Design the crank that a servo turns to move one finger of a robot claw while it drives an equal, opposite crank for the other finger. It is screwed to two opposite holes of a horn that has four M3 holes on a 14 mm circle, and whose centre screw (head 5.6 mm) must stay reachable; the finger's pivot is a 4.46 mm journal, 3.2 mm long, 31 mm from the centre, and the partner's centre is 27 mm away, at 91° from the finger arm when shut and 154° when open. A parallel link at the same level has an 8.2 mm eye whose centre comes within 8.8 mm of the arm's middle line, stall torque is 1.44 N m, 2,000 are needed a year, and some play between the two cranks is acceptable because gripping takes it up.

Crank and gear are one piece, so nothing can slip between them. It is laser-cut from 3 mm 5052-H32, which leaves 0.2 mm of end play on the journal. The holes are then finished, the teeth milled and the part clear anodised.

Equal cranks at 27 mm centres give a 13.5 mm pitch radius: module 1.5, 18 teeth to the full circle. The 63° swing passes only 3.2 pitches, so eight teeth are cut and the rest of the rim is a plain 13 mm radius. With all the stall torque going to the partner, a tooth carries 1.44 / 0.0135 = 107 N, about 77 MPa at its root.

The arm is 9 mm wide. Beside the link's eye that leaves 8.8 − 4.5 − 4.1 = 0.2 mm when shut, so it can be no wider. An 8 mm eye clears the centre screw's head, and the two horn holes are a close 3.1 mm, as they place the crank.

The part in build123d (millimetres):

```python
"""Drive crank."""

from math import acos, atan2, cos, degrees, hypot, pi, radians, sin, tan
from build123d import *

HORN_CIRCLE = 14
PLATE = 3
MODULE, TEETH, SECTOR_TEETH, FIRST_TOOTH, PRESSURE_ANGLE, BACKLASH, ROOT_DEPTH = 1.5, 18, 8, 40, 20, 0.25, 0.85
GEAR_Y = MODULE * TEETH / 2
FLANK_FOOT = GEAR_Y - MODULE + 0.4  # radius at which the flank runs into the round root
DISC_R, CRANK_L, CRANK_W, CRANK_EYE = 13, 31, 9, 8
CRANK_HOLE = 3.1  # drilled close, as two screws place the drive crank on its horn
PIVOT_D = 4.5


def polar(r, angle):
    return r * cos(radians(angle)), r * sin(radians(angle))


def ring(x=0, y=0, turn=0):
    """The four holes of a horn pattern."""
    return [(x + dx, y + dy) for dx, dy in (polar(HORN_CIRCLE / 2, turn + 90 * k) for k in range(4))]


CRANK_HOLES = ring()[::2]


def flank(angle, side, stock=0):
    """Root, middle and tip of one flank of the involute tooth at that angle."""
    pressure, points = radians(PRESSURE_ANGLE), []
    base = GEAR_Y * cos(pressure)
    for radius in (FLANK_FOOT, (FLANK_FOOT + GEAR_Y + MODULE) / 2, GEAR_Y + MODULE):
        rolled = acos(min(base / radius, 1))
        half = (pi * MODULE - BACKLASH + 4 * stock) / (4 * GEAR_Y) + tan(pressure) - pressure - tan(rolled) + rolled
        points.append(polar(radius, angle + side * degrees(half)))
    return points


def tooth_gap(angle, stock=0):
    """The gap at that angle, from tip to tip: its start, then the middle and end of a flank, the round root, and the other flank."""
    down, up = flank(angle + 180 / TEETH, -1, stock)[::-1], flank(angle - 180 / TEETH, 1, stock)
    return down[0], down[1:], (polar(FLANK_FOOT - ROOT_DEPTH + stock, angle), up[0]), up[1:]


def crank_outline(first, stock=0):
    """A disc with an arm along +x; its teeth begin at the angle first. The blank has stock in the gaps."""
    pitch, tip = 360 / TEETH, GEAR_Y + MODULE
    last = first + (SECTOR_TEETH - 1) * pitch
    with BuildSketch() as sector:
        with BuildLine():
            here = ThreePointArc(*flank(last, 1)) @ 1
            for k in range(1, SECTOR_TEETH):
                start, *arcs = tooth_gap(last - (k - 0.5) * pitch, stock)
                here = Line(here, start) @ 1
                for middle, end in arcs:
                    here = ThreePointArc(here, middle, end) @ 1
            Line(here, flank(first, -1)[2])
            ThreePointArc(*flank(first, -1))
            Polyline(flank(first, -1)[0], (0, 0), flank(last, 1)[0])
        make_face()
    with BuildSketch() as outline:
        Circle(DISC_R)
        Polygon((0, 0), *[polar(2 * tip, first + k * pitch) for k in range(SECTOR_TEETH)], align=None, mode=Mode.SUBTRACT)
        add(sector.sketch)
        with Locations((CRANK_L / 2, 0)):
            SlotCenterToCenter(CRANK_L, CRANK_W)
        inside = [v for v in outline.vertices() if abs(hypot(v.X, v.Y) - DISC_R) < 0.01
                  and not first < degrees(atan2(v.Y, v.X)) % 360 < last and abs(v.Y) > 0.01]
        fillet(inside, 1)
    return outline.sketch


first = FIRST_TOOTH
eye = CRANK_EYE

with BuildPart() as crank:
    extrude(crank_outline(first), amount=PLATE, dir=(0, 0, 1))
    Hole(eye / 2)
    with Locations((CRANK_L, 0)):
        Hole(PIVOT_D / 2)
    with Locations(*CRANK_HOLES):
        Hole(CRANK_HOLE / 2)

result = crank.part
```
